Design the rear wall of a small sealed camera housing on a cleaning robot.

The housing is a welded tube of box section, 70 × 60 mm outside with a 2 mm wall and 4 mm outer corner radii. Your part closes one end of it. Measured from the tube's axis, the camera stands inside on four pillars at ±16 mm both ways. Their M3 studs are 6 mm long. The camera's cable leaves on the axis through an M12 × 1.5 gland fitted from outside: its thread is 10 mm long, less 1.5 mm for a sealing washer.

The camera weighs 35 g, so a tug on the cable is the real load. The housing must be watertight to IP67 and stand ammonia. 200 a year.

Everything here screws into the wall itself, because a nut is hard to hold deep inside a narrow tube. So the wall is thick: 12 mm 304 plate, laser-cut to the tube's own outline of 70 × 60 mm with 4 mm corners, which puts the weld flush around the edge.

The gland's thread goes through on the axis and takes its full 8.5 mm of engagement. The four M3 holes must not leak, so they are blind: 7 mm of thread for the 6 mm studs, with the drill stopping about 9 mm deep. That leaves 3 mm of solid steel behind them.

Thin sheet with welded nuts would be lighter, but each nut would be another seam to keep tight. After cutting, the plate needs only drilling and tapping on the mill, from one side.

The model, in OpenSCAD:

```openscad
// Camera back.

$fn = 96;

COARSE = 0.5;  // pitch of M3, ISO 261
GLAND_D = 12;  // M12 x 1.5
WINDOW_FLANGE_T = 12;
NECK_W = 70;
NECK_H = 60;
NECK_R = 4;
CAMERA_HOLES = 32;
CAMERA_THREAD = 7;
eps = 0.01;

// Depth to which the tap drill under a blind thread keeps its full diameter.
function drill_depth(depth) = depth + 3 * COARSE;

// A tapped blind hole, down from the origin.
module blind_thread(d, depth) {
    core = (d - COARSE) / 2;
    floor_z = -drill_depth(depth);
    rotate_extrude()
        polygon([
            [0, eps],
            [d / 2, eps],
            [d / 2, -depth],
            [core, -depth],
            [core, floor_z],
            [0, floor_z - core / tan(70)]
        ]);
}

difference() {
    translate([0, 0, -WINDOW_FLANGE_T])
        linear_extrude(WINDOW_FLANGE_T)
            offset(r = NECK_R)
                square([NECK_W - 2 * NECK_R, NECK_H - 2 * NECK_R], center = true);

    // tapped M12 x 1.5
    translate([0, 0, -WINDOW_FLANGE_T - eps])
        cylinder(d = GLAND_D, h = WINDOW_FLANGE_T + 2 * eps);

    for (x = [-1, 1], y = [-1, 1])
        translate([x * CAMERA_HOLES / 2, y * CAMERA_HOLES / 2, 0])
            blind_thread(3, CAMERA_THREAD);
}
```
